- Lower half of the streamlined housing round a drone's rear lift motor. It covers the motor's controller and lets its heat out.
- Datum: where the motor's axis crosses the arm's axis; y along the arm toward the wing, z up.
- Arm: 30 mm round, from y 42 inward.
- Upper half: meets this one at z 0, 79 mm wide at the motor. A rim inside the joint reaches down to z -3.
- Controller: 30 x 56 mm, centred on y -2, underside at z -20.
- A bridge below it, down to about z -25, carries this part. Its two M3 screws are driven from below at x ±19, y 0, with heads 5.7 mm across.
- Rotor wash up to about 400 Pa, sun, dry weather.
- Removed to reach the controller. Two per aircraft, 400 a year.

This is a light cover in moving air, so it should be thin and smooth and need only a cheap tool. ASA sheet formed in a female tool gives that and stands the sun. The tool leaves its good surface on the outside. The wall is 1.05 mm.

The shell is 149 mm long. It runs from a closed, rounded tail at y -71 to a neck at y 78, which lies round the arm with about 0.2 mm of gap. At 26 mm deep it just clears the bridge.

The router then trims the edge and cuts the openings. Three slots, 30 x 4 mm, lie under the controller and leave about 250 mm² beside the bridge for warm air. Two 6.8 mm holes let the screw heads through to the bridge, so the screws clamp the bridge and never squeeze the thin plastic. The shell itself is bonded to the bridge, and both come off together.

The part in build123d (millimetres):

```python
"""Rear pod bottom."""

import math
from functools import cache
from build123d import *

RIM = 0.08  # half the gap between the two half shells, which stays free of glue
SKIRT, SEAM_DRAFT = 3, 0.025  # how far a form tool runs on past the rim; a slight slope on each side of the underside's middle line
POD = ((-18, 37, -25, 23, 0, 3, 2.6), (0, 39.5, -26, 24, 0, 3, 2.6), (18, 37.5, -25.5, 23, 0, 3, 2.6), (34, 30, -23.5, 21, 0, 2.7, 2.4),
       (48, 22.5, -20, 18.5, 0, 2.3, 2.2), (60, 18, -17.5, 16.8, 0, 2, 2), (70, 16.6, -16.6, 16.5, 0, 2, 2), (78, 16.25, -16.25, 16.25, 0, 2, 2), (88, 16.25, -16.25, 16.25, 0, 2, 2))
POD_TAIL = ((-71, 4, -3.5, 3, 0, 2, 2), (-67, 9.5, -8, 7, 0, 2, 2), (-54, 19, -16, 13, 0, 2.3, 2.2), (-36, 29.5, -22.5, 20, 0, 2.8, 2.5))
POD_NECK, POD_WALL, POD_MOUTH = 78, 1.05, 72
POD_VENTS, POD_VENT = (-10, 0, 10), (30, 4)
POD_SCREWS = ((-19, 0), (19, 0))
BRIDGE_POST = 6


def sin(degrees):
    return math.sin(math.radians(degrees))


def cos(degrees):
    return math.cos(math.radians(degrees))


def block(x=(-2000, 2000), y=(-2000, 2000), z=(-2000, 2000)):
    return Solid.make_box(x[1] - x[0], y[1] - y[0], z[1] - z[0], Plane((x[0], y[0], z[0])))


def between(rows, at):
    """The row at any station, on smooth curves through the given rows."""
    k = min(max(sum(row[0] <= at for row in rows) - 1, 0), len(rows) - 2)
    step = rows[k + 1][0] - rows[k][0]
    t = (at - rows[k][0]) / step

    def slope(i, n):
        spans = [(b[0] - a[0], (b[n] - a[n]) / (b[0] - a[0])) for a, b in zip(rows[max(i - 1, 0):i + 1], rows[max(i, 1):i + 2])]
        (h0, m0), (h1, m1) = spans[0], spans[-1]
        return (m0 * h1 + m1 * h0) / (h0 + h1)

    return [(1 + 2 * t) * (1 - t) ** 2 * rows[k][n] + t * t * (3 - 2 * t) * rows[k + 1][n] + step * t * (1 - t) * ((1 - t) * slope(k, n) - t * slope(k + 1, n)) for n in range(1, len(rows[0]))]


def girth(rows, y, angle, wall=0):
    """A point of a lofted body, or wall inside it: angle is 0 on top, 90 at the widest line, 180 underneath."""
    row, ahead = between(rows, y), between(rows, y + 1)
    half, bottom, top = (row[n] + way * wall * math.hypot(1, ahead[n] - row[n]) for n, way in enumerate((-1, 1, -1)))
    height, full = (top - row[3], row[4]) if angle <= 90 else (row[3] - bottom, row[5])
    reach = (abs(sin(angle)) ** full + abs(cos(angle)) ** full) ** (-1 / full)
    x = half * sin(angle) * reach
    return Vector(x, y, row[3] + height * cos(angle) * reach - SEAM_DRAFT * abs(x) * cos(angle) ** 9)


def shut(edge, *points):
    """The edge, closed through the points."""
    return Wire([edge, *Wire.make_polygon([edge @ 1, *points, edge @ 0], close=False).edges()])


@cache
def pod_body(end, side, wall=0):
    rows = end + POD
    first, sections = rows[0][0] + wall, []
    for k in range(17):
        y = first + (rows[-1][0] + wall - first) * (k / 16) ** 1.5
        points = [girth(rows, y, angle if side > 0 else 180 - angle, wall) for angle in range(-90, 91, 15)]
        past = -side * (SKIRT + wall)
        sections.append(shut(Edge.make_spline(points, parameters=list(range(13))), points[-1] + (0.15, 0, past), points[0] + (-0.15, 0, past)))
    return Solid.make_loft(sections)


def shell(outer, inner, within, trims=None):
    """A formed skin: what lies between two bodies and within a box, less the faces that the router takes out."""
    with BuildPart() as skin:
        add(outer & within)
        add(inner, mode=Mode.SUBTRACT)
        if trims:
            extrude(trims, amount=150, both=True, mode=Mode.SUBTRACT)
    return skin.part


def half_space(side):
    return sorted((side * RIM, side * 60))


def pod_trims(side):
    with BuildSketch() as trims:
        if side > 0:
            Circle(POD_MOUTH / 2)
        else:
            with Locations(*[(x, -2) for x in POD_VENTS]):
                SlotOverall(*POD_VENT, rotation=90)
            with Locations(*POD_SCREWS):
                Circle(BRIDGE_POST / 2 + 0.4)
    return trims.sketch


end = POD_TAIL
side = -1

result = shell(pod_body(end, side), pod_body(end, side, POD_WALL), block(y=(-100, POD_NECK), z=half_space(side)), pod_trims(side))
```
